A drone's hub is two flat plates, 39 mm apart between centres. This lower one carries eight arms, the undercarriage and a power board. Datum: hub centre, nose toward -y, arms every 45° from 22.5° beside the nose.

- Arm brackets, 35 mm wide, end 168 mm out, where a folded arm rests on the plate's edge. M3 screws at 154 and 3 mm dowels at 160, all 13.5 beside the arm's line; the dowels aim the arm.
- M3: posts at radius 81 on the arm lines and 113 on the diagonals; power board at radius 22 on the diagonals.
- M3, undercarriage: (±69, ±10.5), (±74.5, ±55), (±93.5, ±55).
- Battery lead collars, 11.8 mm, at (±8, 10). Grommets for 22 mm holes at (0, 50) and (0, -61).
- Cable ties beside each arm line at 67, and at (±12, 67).
- Each arm lifts 25 N, 370 mm beyond its screws.
- The maker cannot cut carbon fibre.
- 2,000 a year.

Each arm brings 25 x 0.37 = 9.25 N m. Across two plates 39 mm apart this becomes a pull of 237 N in the sheet, so the plate works in tension and can be thin. I take 2 mm phenolic laminate, since carbon is excluded, and rout it flat.

The outline is an octagon, 262 mm across flats, with a 38 mm wide tongue for each 35 mm bracket. Beside the 7 mm hole in each tongue 31 mm of width is left: 237 / (31 x 2) = 3.8 MPa. Radii of 12 mm ease the corners where the tongues leave the octagon.

Screw holes are 3.4 mm, but the dowel holes only 3.05, so the dowels set the arm's direction and the screws just clamp. The tongues end at 168 mm to meet the folded arms. The collar holes are 12 mm, which leaves 4 mm between them. Each tie has two holes, 7 or 10 mm apart. Four 22 mm windows and eight 7 mm holes complete the plate.

The model, in CadQuery:

```python
"""Lower plate."""

import math
import cadquery as cq

PLATE_T = 2
CLEAR = {2.5: 2.9, 3: 3.4, 4: 4.5}  # clearance holes by thread
MOULD_PLAY = 0.2
ARMS = 8
ARM_ANGLES = [-112.5 + 45 * k for k in range(ARMS)]
HUB_FLAT, TIP_R, TIP_W = 131, 168, 38
INNER_POST_R, OUTER_POST_R = 81, 113
TONGUE_HOLE_R, TONGUE_HOLE_D = 142, 7
CABLE_WAYS = 50, -61  # through the lower plate
GROMMET_D = 22
VENT_R = 57
POWER_SCREW_R = 22
BELLY_COLLAR_D = 11.8
BATTERY_PADS = [(8, 10), (-8, 10)]
ARM_TIE, BATTERY_TIE = (67, 6.5), (12, 67)
BRACKET_SCREW_Y = 13.5
DOWEL_R = 160
DOWEL_D = 3
LOCK_R = 154
CARRIER = (84, -8)
BASE_SCREW = (69, 10.5)  # x and y
CLAMP_SCREW_X = 9.5
CARRIER_CLAMP_Y = 55


def polar(r, angle, about=(0, 0)):
    return (about[0] + r * math.cos(math.radians(angle)), about[1] + r * math.sin(math.radians(angle)))


def turned(point, angle, about=(0, 0)):
    return polar(point[1], angle + 90, polar(point[0], angle, about))


BOTH = (1, -1)
SPIN = [1, -1] * (ARMS // 2)  # 1: anticlockwise from above
BOW = [-spin for spin in SPIN]  # the side of an arm on which its cable's slack lies
INNER_POSTS = [polar(INNER_POST_R, a) for a in ARM_ANGLES]
OUTER_POSTS = [polar(OUTER_POST_R, 45 + 90 * k) for k in range(4)]
BRACKET_SCREWS = [turned((LOCK_R, s * BRACKET_SCREW_Y), a) for a in ARM_ANGLES for s in BOTH]
DOWELS = [turned((DOWEL_R, s * BRACKET_SCREW_Y), a) for a in ARM_ANGLES for s in BOTH]
TONGUE_HOLES = [polar(TONGUE_HOLE_R, a) for a in ARM_ANGLES]
POWER_SCREWS = [polar(POWER_SCREW_R, 45 + 90 * k) for k in range(4)]
CARRIER_SCREWS = [(s * CARRIER[0] + u * CLAMP_SCREW_X, e * CARRIER_CLAMP_Y) for s in BOTH for e in BOTH for u in BOTH]
BASE_SCREWS = [(s * BASE_SCREW[0], e * BASE_SCREW[1]) for s in BOTH for e in BOTH]
DECK_SCREWS = BRACKET_SCREWS + INNER_POSTS + OUTER_POSTS + CARRIER_SCREWS
TIE_HOLES = [turned((ARM_TIE[0], side * ARM_TIE[1] + u * 3.5), a) for a, side in zip(ARM_ANGLES, BOW) for u in BOTH] + [(s * BATTERY_TIE[0] + u * 5, BATTERY_TIE[1]) for s in BOTH for u in BOTH]


def star_plate(tip=TIP_R):
    hub_d = 2 * HUB_FLAT / math.cos(math.pi / ARMS)
    star = cq.Workplane("XY").polygon(ARMS, hub_d).extrude(PLATE_T).rotate((0, 0, 0), (0, 0, 1), ARM_ANGLES[0])
    # each bar makes two opposite arms
    bar = cq.Workplane("XY").rect(2 * tip, TIP_W).extrude(PLATE_T)
    for angle in ARM_ANGLES[: ARMS // 2]:
        star = star.union(bar.rotate((0, 0, 0), (0, 0, 1), angle))
    star = star.edges("|Z").filter(lambda e: math.hypot(e.Center().x, e.Center().y) < tip).fillet(12)
    return star.edges("|Z").filter(lambda e: math.hypot(e.Center().x, e.Center().y) > tip).fillet(2)


vents = (
    cq.Workplane("XY")
    .polarArray(VENT_R, 45, 360, 4)
    .rect(22, 22)
    .extrude(PLATE_T)
    .edges("|Z")
    .fillet(7)
)

plate = (
    star_plate()
    .pushPoints(DECK_SCREWS + POWER_SCREWS + BASE_SCREWS + TIE_HOLES)
    .circle(CLEAR[3] / 2)
    .cutBlind(PLATE_T)
    .pushPoints([(0, y) for y in CABLE_WAYS])
    .circle(GROMMET_D / 2)
    .cutBlind(PLATE_T)
    .pushPoints(BATTERY_PADS)
    .circle((BELLY_COLLAR_D + MOULD_PLAY) / 2)
    .cutBlind(PLATE_T)
    .pushPoints(DOWELS)
    .circle((DOWEL_D + 0.05) / 2)
    .cutBlind(PLATE_T)
    .pushPoints(TONGUE_HOLES)
    .circle(TONGUE_HOLE_D / 2)
    .cutBlind(PLATE_T)
    .cut(vents)
)

result = plate
```
